In a wire bonder, a pantograph turns hand movement into table movement six times smaller. This link is one long side of its parallelogram, in a dry tray under the deck.

Measured from the table pivot's axis:
- At 0: a 686 ball bearing, 6 x 13 x 5 mm, whose outer ring the link carries.
- At 105 mm: a parallel pivot pin with an M4 end 5 mm long, 4.1 mm of it threaded. It clamps a shim of 8 mm diameter on the link's upper face. A wave washer of 13 mm diameter also bears there.
- The opposite side of the parallelogram is also 105 mm between axes.
- The neighbouring links run 1 mm above the upper face.
- Load: the hand moves the mouse with up to 1 N, which gives up to 7 N along this link.
- Play or a wrong length shows as error at the bond.
- 200 a year.

The length matters here, not the strength. If the 105 mm differs from the opposite side, the linkage is no parallelogram and its ratio changes over the travel. So the outline is laser-cut from 5 mm mild steel, and the eye is then reamed and the thread tapped in one jig that sets their distance.

- **Thickness 5 mm:** this is the bearing's width, so the ring is held over its whole length. It also takes all of the pin's M4 thread, 4.1 / 0.7 = nearly 6 turns.
- **Eye 12.99 mm:** 0.01 mm under the bearing, a light press without play. A 3 mm rim surrounds it.
- **Band 14 mm wide:** its round end carries the whole 13 mm wave washer.
- **Straight and plain:** with a pivot at each end the link is pushed and pulled, and bent only a little. The link above acts on the pin 6 mm over this link's mid-plane, so 7 N bends it with up to 42 N mm. On the two 3 x 5 mm rims beside the eye that is at most 1.7 MPa, and the pull adds 0.2 MPa; mild steel yields at about 235 MPa.

Zinc plating keeps rust off. It goes on after the laser cutting but before the reaming and tapping: a coat of 5 to 8 µm in the finished eye would narrow it by 0.01 to 0.016 mm, at least double the press and pinch the bearing. The bare eye and thread get a film of oil, which is enough in the dry tray.

The part in build123d (millimetres):

```python
"""Long link."""

from build123d import *

ADD = Mode.ADD
CUT = Mode.SUBTRACT
MOUSE_RATIO = 6
LINK_L = 126
LINK_T = 5
LINK_SHORT = LINK_L / MOUSE_RATIO
LINK_EYE = 12.99
length = LINK_L - LINK_SHORT
holes = [(0, LINK_EYE), (LINK_L - LINK_SHORT, 4)]

with BuildPart() as link:
    with BuildSketch():
        with Locations((length / 2, 0)):
            SlotCenterToCenter(length, 14)
        for rim, mode in ((3, ADD), (0, CUT)):
            for x, d in holes:
                with Locations((x, 0)):
                    Circle(d / 2 + rim, mode=mode)
    extrude(amount=LINK_T)

result = link.part
```
